Intermediate gear of a palm-sized toy's wheel drive. Two of them follow each other in each drive, and one design must serve both places.

- Turns freely on a fixed steel pin, 0.8 mm.
- Heights are measured from its inner face, z 0.
- Driven by a 9-tooth pinion, module 0.3, 20°, profile shift +0.4, centre distance 7.05 mm, present at least from z −0.3 to 1.0.
- Drives a 38-tooth gear, module 0.3, shift −0.4, centre distance 7.05 mm, from z 1.3 to 2.3.
- Fixed spacers leave z −0.1 to 2.4. The housing leaves a radius of 6.25 mm.
- Speed: up to 11,400 rpm in the first place.
- Load: at motor stall, 4 N on the driven gear's teeth in the second place. About 1 N when climbing.
- Light grease, no maintenance.
- 800,000 a year.

Both centre distances are 7.05 mm, so each pair has 2 × 7.05 / 0.3 = 47 teeth. The large row therefore has 38 and the small one 9, a step of 4.2:1. Their shifts, −0.4 and +0.4, answer those of the mates. The plus shift also thickens the nine small teeth at the root.

Acetal runs well on steel with little grease, and moulding forms both rows and the bore in one half of the mould, so they stay true to each other.

The large row is 1 mm wide and the small one 1.3 mm, 2.3 mm in all, which leaves 0.2 mm of end play. The 0.86 mm bore has 0.06 mm on the pin.

At stall, 4 N on 1 mm of face gives 4 / (1 × 0.3 × 0.33) ≈ 40 MPa at the tooth root, taking a form factor of 0.33. Climbing, it is about 10. Five 2.2 mm holes lighten the disc and leave 0.7 mm under the teeth.

CAD program (FreeCAD, mm):

```python
"""Step gear."""

from math import acos, cos, pi, radians, sin, tan
import FreeCAD as App
import Part
from FreeCAD import Vector

MODULE, PINION_TEETH, GEAR_TEETH, SHIFT, BACKLASH = 0.3, 9, 38, 0.4, 0.06
GEAR_W = 1
PINION_W = 1.3
GEAR_HOLES, GEAR_HOLE_D, GEAR_HOLE_R = 5, 2.2, 3.4
PIN_D = 0.8
PIN_PLAY = 0.06


def teeth(count, shift):
    """An involute outline, 20 degrees, with a tooth on +x."""
    pitch, pressure = MODULE * count / 2, radians(20)
    base, tip, root = pitch * cos(pressure), pitch + MODULE * (min(shift, 0.3) + 1), pitch + MODULE * (shift - 1.25)
    involute = lambda r: tan(acos(min(base / r, 1))) - acos(min(base / r, 1))
    half = lambda r: (MODULE * (pi / 2 + 2 * shift * tan(pressure)) - BACKLASH / 2) / (2 * pitch) + involute(pitch) - involute(r)
    point = lambda r, turn: Vector(r * cos(turn), r * sin(turn), 0)
    start, edges = max(base, root), []
    for k in range(count):
        turn, step = 2 * pi * k / count, 2 * pi / count
        rise = [point(r, turn - half(r)) for r in (start, (start + tip) / 2, tip)]
        fall = [point(r, turn + half(r)) for r in (tip, (start + tip) / 2, start)]
        foot = point(root, turn + half(start))
        if start > root:
            edges.append(Part.LineSegment(point(root, turn - half(start)), rise[0]).toShape())
        edges.append(Part.Arc(*rise).toShape())
        edges.append(Part.LineSegment(rise[-1], fall[0]).toShape())
        edges.append(Part.Arc(*fall).toShape())
        if start > root:
            edges.append(Part.LineSegment(fall[-1], foot).toShape())
        edges.append(Part.LineSegment(foot, point(root, turn + step - half(start))).toShape())
    return Part.Face(Part.Wire(edges))


def bored(d, z0, z1):
    """A bore with a lead-in at z0."""
    way = 0.2
    bore = Part.makeCylinder(d / 2, z1 - z0 + 2 * way, Vector(0, 0, z0 - way))
    lead = 1.5 * way
    lead_in = Part.makeCone(d / 2 + lead * tan(radians(35)), d / 2, lead, Vector(0, 0, z0 - way / 2))
    return bore.fuse(lead_in)


def make_step_gear():
    gear = teeth(GEAR_TEETH, -SHIFT).extrude(Vector(0, 0, GEAR_W))
    pinion = teeth(PINION_TEETH, SHIFT).extrude(Vector(0, 0, GEAR_W + PINION_W))
    gear = gear.fuse(pinion).removeSplitter()
    gear = gear.cut(bored(PIN_D + PIN_PLAY, 0, GEAR_W + PINION_W))
    for k in range(GEAR_HOLES):
        turn = pi + 2 * pi * k / GEAR_HOLES
        centre = Vector(GEAR_HOLE_R * cos(turn), GEAR_HOLE_R * sin(turn), -GEAR_W)
        gear = gear.cut(Part.makeCylinder(GEAR_HOLE_D / 2, 2 * GEAR_W, centre))
    return gear.removeSplitter()


result = make_step_gear()
Part.show(result)
```
